A 1U rack power shelf needs its top closed, 3,000 a year, over a tray 444 wide and 350 deep whose floor lies 41.6 mm below the top's underside. Measuring x from the centreline and y from the front edge, five breakers each raise an 8 × 3 pawl 0.9 mm above that underside at y 12.5, x 110.4, 130.8, 151.2, 171.6 and 202.6; a pawl may be tugged with 50 N. Pegs rise 1 mm at y 58 (8 × 1, x −0.1 and 99.5) and at y 111 (8 × 2, x 121 and 195). Rectifiers 41 high, rebated 3 deep and 10 wide, pass below with edges at x −112.5, −107 and −1; unrebated ones must be refused. Rack ears cover the tray's sides up to y 64, the rack opening is 450 wide, another unit sits directly above, and wiring at x 0 to 97, y 210 to 350 needs service access. M3 threads to hold the top lie under it at x −109.7 (y 28, 137 and 250), x 93.1 (y 24 and 100), x 184.6 (y 24 and 65), x 6.4 and 106 (y 137) and x −205, −110, −14, 111 and 205 (y 342.5), and in each side of the tray at y 80, 185 and 290, 8.8 mm below the top's underside.

The pawls and pegs set the thickness: 1 mm galvanised sheet gives them an edge to bear on, and none of them stands above the top face. It is turret-punched, bent and powder-coated, since a press die would not pay at 3,000 a year.

The skirts stand 0.3 mm off the tray and make 446.6 mm in a 450 mm opening. They start at y 66, behind the ears; ahead of that the roof is a flat strip 443.4 wide. Pawl windows are 10 × 4.2, and a 50 N tug on 8 × 0.9 mm of edge is only 7 MPa.

Two bridges, 14 wide and 2.5 deep, are pressed down at the mouth. They run in the rebates and stop a plain-edged box. A 105 × 145 opening at the rear gives access to the wiring. A separate lid, held by four screws, closes it, and the shelf must not be powered without it. All screws are M3 with 4.5 mm countersunk heads that lie flush, so nothing touches the unit above. A 4 mm hole takes a stud for an earth wire. On the underside the powder is masked off 14 mm wide round this hole, so that the earth joint meets bare zinc.

The part in FreeCAD (millimetres):

```python
"""Cover. x and y are as in the brief; z is measured from the tray's underside, 42.6 below the underside of the top."""

import FreeCAD as App
import Part
from FreeCAD import Vector

T = 1  # sheet, and inside bend radius
WIDTH, DEPTH, HEIGHT = 444, 350, 43.6
SIDE, MID, ROOF = WIDTH / 2, HEIGHT / 2, HEIGHT - T
CLEAR = {3: 3.4, 4: 4.5, 6: 6.6}  # clearance holes
SINK = {3: 4.5, 4: 7}  # small countersunk heads
PLAY = 0.6  # between coated pieces: the powder takes 0.24 of it
LID_X = (-4, 101)
LID_Y = 205
EAR_Y = 26
EAR_LEG = 38
SKIRT_X, SKIRT_Y = SIDE + PLAY / 2 + T, EAR_Y + EAR_LEG + 2  # the cover's skirts begin behind the ears
BAY_W, SPAR_W = 106 + PLAY, 5
RIB_H = 2.2
BAYS = [T - SIDE + RIB_H + BAY_W / 2 + i * (BAY_W + SPAR_W) for i in range(2)]
BAY_WALL, CENTRE_WALL, BREAKER_WALL = sum(BAYS) / 2, BAYS[1] + (BAY_W + T) / 2, 99.5
KEY_X, KEY_W, KEY_H, KEY_L = [BAY_WALL, -3.2], 14, 2.5, 10  # keys pressed into the mouth
PEG, PEG_Y, CROSS_T = 8, 58, 2  # pegs, and the shroud's wall
TAB_HOLE = 6.5
TAB_Y = 137
REAR_SCREW_Y = DEPTH - 7.5
REAR_COVER_X = [-205, -110, -14, 111, 205]
SIDE_SCREW_Y, SIDE_SCREW_Z = [80, 185, 290], MID + 12
STUD = (28, 170)
BREAKER_L = 110
LOAD_X, BATTERY_X = [110.4 + 20.4 * i for i in range(4)], 202.6
PAWL_Y = 12.5
PAWL_W = 8
PAWL_L = 3
DIVIDER_X = 184.6
SHROUD_PEGS = [121, 195]
CONTROLLER_X = (4.6, 90)
SPARS = {"Bay partition": (BAY_WALL, [28, 137, 250]),
         "Controller guide": (CONTROLLER_X[1] + PLAY + SPAR_W / 2, [24, 100]),
         "Divider": (DIVIDER_X, [24, 65])}
HEADS = [(x + TAB_HOLE, TAB_Y) for x in (CENTRE_WALL, BREAKER_WALL)]
SPAR_HOLES = [(x, y) for x, ys in SPARS.values() for y in ys]
COVER_SCREWS = HEADS + [(x, REAR_SCREW_Y) for x in REAR_COVER_X]


def block(x0, x1, y0, y1, z0, z1):
    corner = Vector(min(x0, x1), min(y0, y1), min(z0, z1))
    return Part.makeBox(abs(x1 - x0), abs(y1 - y0), abs(z1 - z0), corner)


def rounded_block(x, top, radius):
    box = block(-x, x, 0, DEPTH, 2 * T, top)
    edges = [e for e in box.Edges if e.BoundBox.ZMin > top - T and e.BoundBox.YLength > T]
    return box.makeFillet(radius, edges)


def screw_hole(head, direction):
    bore = Part.makeCylinder(CLEAR[3] / 2, T, head, direction)
    sink = Part.makeCone(SINK[3] / 2, 0, SINK[3] / 2, head, direction)
    return bore.fuse(sink)


def seat(x, y, width, length):
    return block(x - width / 2, x + width / 2, y - length / 2, y + length / 2, ROOF, HEIGHT)


# bent sheet
outside = rounded_block(SKIRT_X, HEIGHT, 2 * T)
inside = rounded_block(SKIRT_X - T, ROOF, T)
cover = outside.cut(inside)

for s in (-1, 1):  # the ears lie on the tray itself
    cover = cover.cut(block(s * (SKIRT_X - 3 * T), s * SKIRT_X, 0, SKIRT_Y, 0, HEIGHT))
cover = cover.fuse(block(PLAY / 2 - SIDE, SIDE - PLAY / 2, 0, SKIRT_Y - 3, ROOF, HEIGHT)).removeSplitter()

# keys
for x in KEY_X:
    profile = Part.makePolygon([
        Vector(x - KEY_W / 2, 0, ROOF),
        Vector(x + KEY_W / 2, 0, ROOF),
        Vector(x + KEY_W / 2 - KEY_H, 0, ROOF - KEY_H),
        Vector(x + KEY_H - KEY_W / 2, 0, ROOF - KEY_H),
        Vector(x - KEY_W / 2, 0, ROOF),
    ])
    bump = Part.Face(profile).extrude(Vector(0, KEY_L, 0))
    cover = cover.fuse(bump).cut(bump.translated(Vector(0, 0, T)))

cover = cover.cut(block(*LID_X, LID_Y, DEPTH, ROOF, HEIGHT))

down = Vector(0, 0, -1)
cuts = [screw_hole(Vector(x, y, HEIGHT), down) for x, y in COVER_SCREWS + SPAR_HOLES]
cuts.append(Part.makeCylinder(4 / 2, T, Vector(*STUD, HEIGHT), down))
# seats of the pegs of partitions and shroud
cuts += [seat(x, PEG_Y, T + PLAY, PEG + PLAY) for x in (CENTRE_WALL, BREAKER_WALL)]
cuts += [seat(x, BREAKER_L + CROSS_T / 2, PEG + PLAY, CROSS_T + PLAY) for x in SHROUD_PEGS]
# seats of the breakers' pawls
cuts += [seat(x, PAWL_Y, PAWL_W + 2, PAWL_L + 2 * PLAY) for x in LOAD_X + [BATTERY_X]]

for s in (-1, 1):
    cuts += [screw_hole(Vector(s * SKIRT_X, y, SIDE_SCREW_Z), Vector(-s, 0, 0)) for y in SIDE_SCREW_Y]

for tool in cuts:
    cover = cover.cut(tool)

result = cover.removeSplitter()
Part.show(result)
```
